A clear acrylic beam, 32 mm wide and 6 mm thick, carries a gripper's hand 139 mm in front of a stand. Alone it droops 1.3 mm; the limit is 1 mm. This part stiffens it from below.

Requirements, measured from the stand's upright face:

- It is cemented to the beam's underside along the centreline. The beam has two slots there, 12.3 mm long and 6.5 mm wide, centred at 29 and 84 mm.
- The hand's palm plate lies under the beam from 108 mm onward; stay clear of it.
- The stand's face reaches 13 mm below the beam's underside. The part's end must push on it: the mounting screw sits 13 mm above the underside, and the hanging moment is 0.40 N m.
- Users' hands work near its free end.
- It must not block the view from above more than it has to.
- Make 10 a year.

A strip on edge gives the most stiffness for the least view lost. I cut it by laser from 6 mm acrylic, the beam's own material, so that two-part acrylic cement joins the two. Both are annealed first, or the cement crazes their laser-cut edges.

It is 13 mm deep, as deep as the stand's face allows. With the beam it forms a T of about 6700 mm⁴ against 576 for the beam alone, nearly twelve times as stiff, and the droop falls below 0.2 mm. The length is 106 mm, which stops short of the palm plate.

The square end bears on the stand. Its lower corner has a 1.5 mm radius, so the push acts 24.5 mm below the screw: 0.40 / 0.0245 = 16 N, which is little for the sheet. The free end is rounded to 12 mm, leaving no corner for a hand to catch.

Two tabs, 12 mm long and 5.5 mm high, hold it in line while the cement cures and stay below the beam's top. They have 0.3 mm of play along the slots, so the part's end and the beam's are held flush against a flat block meanwhile; otherwise the part may not reach the stand.

CAD program (CadQuery, mm):

```python
"""Beam rib. +X runs towards the stand, whose upright face is at x = 139; +Y is up."""

import cadquery as cq

SHEET = 6  # palm plate, beam and rib are cut from one cast acrylic sheet
BEAM_END = 139
CORNER_R = 1.5
RIB_START = 33
RIB_H = 13
RIB_NOSE_R = 12
TAB_L = 12  # the tabs set the rib on the beam while the cement cures
TAB_SPOTS = (55, 110)
SHEET_PLAY = 0.5  # across the sheet, whose thickness varies by 8%

tab_h = SHEET - SHEET_PLAY

# y = 0 is the edge that lies under the beam.
rib = (
    cq.Workplane("XY")
    .box(BEAM_END - RIB_START, RIB_H, SHEET, centered=False)
    .translate((RIB_START, -RIB_H, 0))
    .edges("<X and <Y")
    .fillet(RIB_NOSE_R)
    .edges(">X and <Y")
    .fillet(CORNER_R)
)

tabs = (
    cq.Workplane("XY")
    .pushPoints([(x, tab_h / 2) for x in TAB_SPOTS])
    .rect(TAB_L, tab_h)
    .extrude(SHEET)
)

result = rib.union(tabs)
```
